When the breaker opens a fault, hot gas rises from its arc chutes into a hood and leaves at the rear. The sill is the floor under that hood. It must keep the gas off the live terminals below and off the steel ledges at the sides.

Distances run from the cradle's centre and forward from the terminal wall's inner face.

- Fill the space between the side plates, at ±273 mm, from the terminal wall to the hood's front at 150 mm.
- Leave the four chute outlets open. Over their 4 mm outer walls they span ±229.7 mm together, and they start 66 mm forward; their tops pass 1 mm below the sill.
- Let the hood's front skirt, ±225.8 mm wide, hang through at 146 to 150 mm.
- Rest on ledges that reach in to ±232 mm, with the hood and its caps on top. Screws of 4.2 mm pass through at ±241 and ±263 mm, 52 and 130 mm forward.
- Electrically insulating and resistant to brief arc gas.
- One per cradle, 3,000 a year.

Gas and live copper lie on opposite sides of this part, so it is an insulator: GPO-3, a glass-mat polyester laminate that resists arcs and tracking. It is flat, so it is cut from 3 mm sheet and needs no mould.

The shape is a U, open to the front. Its rear strip is 65 mm deep and carries the gas from the chutes to the exhaust above the terminals. Its arms, 47 mm wide, cover the ledges.

The opening is 452 mm wide. That leaves the hood's skirt 0.2 mm a side, while the arms lap the outer chute walls by more than 3 mm. Its rear edge stands about half a millimetre behind the chutes. With the 1 mm of height that the breaker needs to pass, only a narrow gap is left for gas as long as the sheet stays flat.

The outer edges have 0.2 mm of play to the side plates and the terminal wall. Eight 4.5 mm holes let the hood's screws clamp the sheet between hood and ledges.

Three more 4.5 mm holes, at 0 and ±115 mm, 52 mm forward, take screws from below that hold the rear strip up to the hood's partitions. Held by the ledges alone, the strip spans 464 mm with nothing under it, and at a modulus of 10 GPa a gas pressure of only 1 kPa bends it down by about 5 mm, which lets gas through to the live terminals. With the three screws the longest free span is 117 mm, and the same pressure bends it by about 0.1 mm.

These screws need something to bite in, so the hood's designer is asked for a boss on each of the three partitions, 11 mm across and 21 mm high, with a blind 3.7 mm hole 18 mm deep. The 4.2 x 19 mm screws that hold the hood at its sides then serve here too, and reach 16 mm into the bosses. Their heads stand 3.5 mm below the sill, 10 mm behind the chutes, so the breaker passes clear of them.

The model, in CadQuery:

```python
"""Sill. Keeps the arc's gas off the terminals and the ledges.

x runs from the cradle's centre, y forward and z up from the sill's underside.
The terminal wall's inner face is at y = 40, so y is 40 more than the brief's distances forward.
"""

import cadquery as cq


def pairs(x, *levels):
    return [(side * x, level) for level in levels for side in (-1, 1)]


PLAY = 0.2
CLEAR = {3: 3.4, 4: 4.5, 5: 5.5, 6: 6.6, 8: 9, 10: 10.5}  # ISO 273
HALF_W = 278
SIDE_T = 5
DEPTH = 363
INNER = HALF_W - SIDE_T
SLOPE = 32
HOOD_Y = (42, 190)
HOOD_SCREW_X = 241
CAP_SCREW_X = 263
HOOD_SCREW_Y = (92, 170)
PARTITION_X = (-115, 0, 115)  # the hood's partitions, which hold the rear strip up
SILL_T = 3
SILL_HALF = 226
SEAL_GAP = 1
CHUTE_Y = (106, 194)

back = SLOPE + 8 + PLAY
notch_y = CHUTE_Y[0] - SEAL_GAP / 2

notch = (
    cq.Workplane("XY", origin=(0, notch_y, 0))
    .box(2 * SILL_HALF, DEPTH - notch_y, SILL_T, centered=(True, False, False))
    .edges("|Z")
    .fillet(5)
)
screw_holes = (
    cq.Workplane("XY")
    .pushPoints(pairs(HOOD_SCREW_X, *HOOD_SCREW_Y) + pairs(CAP_SCREW_X, *HOOD_SCREW_Y) + [(x, HOOD_SCREW_Y[0]) for x in PARTITION_X])
    .circle(CLEAR[4] / 2)
    .extrude(SILL_T)
)

sill = (
    cq.Workplane("XY", origin=(0, back, 0))
    .box(2 * (INNER - PLAY), HOOD_Y[1] - back, SILL_T, centered=(True, False, False))
    .cut(notch)
    .cut(screw_holes)
)

result = sill
```
